Design the stretching core of a soft surgical arm's module. Air let into one side bends it, and air in all sides lengthens it. Vented, it must spring back straight.

- A braided sleeve, 25 mm inside at its folds and 31 mm at its crests, surrounds it and stops further swelling.
- A stiffening sac of 8 mm runs along the axis.
- Three air tubes of 2 mm arrive at 8 mm radius, 120 degrees apart.
- The module is 50 mm long at rest. An end layer at each end takes 7 mm of that. The layers are bonded on, and their plugs, 3 mm long, will be shaped to your hollows.
- Air pressure is 0.65 bar. The module stretches by 33.3 mm and bends up to 127.5 degrees.
- It presses against mock organs, so no hard parts.

Twenty a year, poured by hand.

At 0.65 bar only a very soft rubber will stretch this far, so the body is platinum silicone, Shore 00-50. If the 30 mm of open chamber between the plugs took all 33.3 mm, it would stretch by 111%, which such silicone bears well.

The body fills the sleeve at 25 mm and is 36 mm long, with an 8 mm bore for the sac. Three chambers at 120 degrees let it bend any way with the fewest air lines. Each is a half-circle of 4 mm radius with its flat side 6.3 mm from the axis. That leaves 2.3 mm to the bore and 2.2 mm outside. A round chamber between the same walls would have half the area. Each tube opens inside its chamber, and the corners are rounded by 0.5 mm against tearing.

The section is the same all along. Three chamber cores and a centre rod therefore draw out endways, and the mould stays simple enough to pour by hand.

The part in CadQuery (millimetres):

```python
"""Module body. One casting round three chamber cores and a central rod."""

import cadquery as cq

body_d = 25
bore_d = 8  # jamming channel
chamber_r, chamber_flat, chamber_corner = 4, 6.3, 0.5  # half-round, flat side inward
chambers, chamber_start = 3, 180  # the first lies on the -X side, so its air bends the module toward +X
body_h = 36

hollow = (
    cq.Workplane("XY")
    .moveTo(chamber_flat, -chamber_r)
    .threePointArc((chamber_flat + chamber_r, 0), (chamber_flat, chamber_r))
    .close()
    .extrude(body_h)
    .edges("|Z")
    .fillet(chamber_corner)
)

body = cq.Workplane("XY").circle(body_d / 2).circle(bore_d / 2).extrude(body_h)
for i in range(chambers):
    angle = chamber_start + i * 360 / chambers
    body = body.cut(hollow.rotate((0, 0, 0), (0, 0, 1), angle))

result = body
```
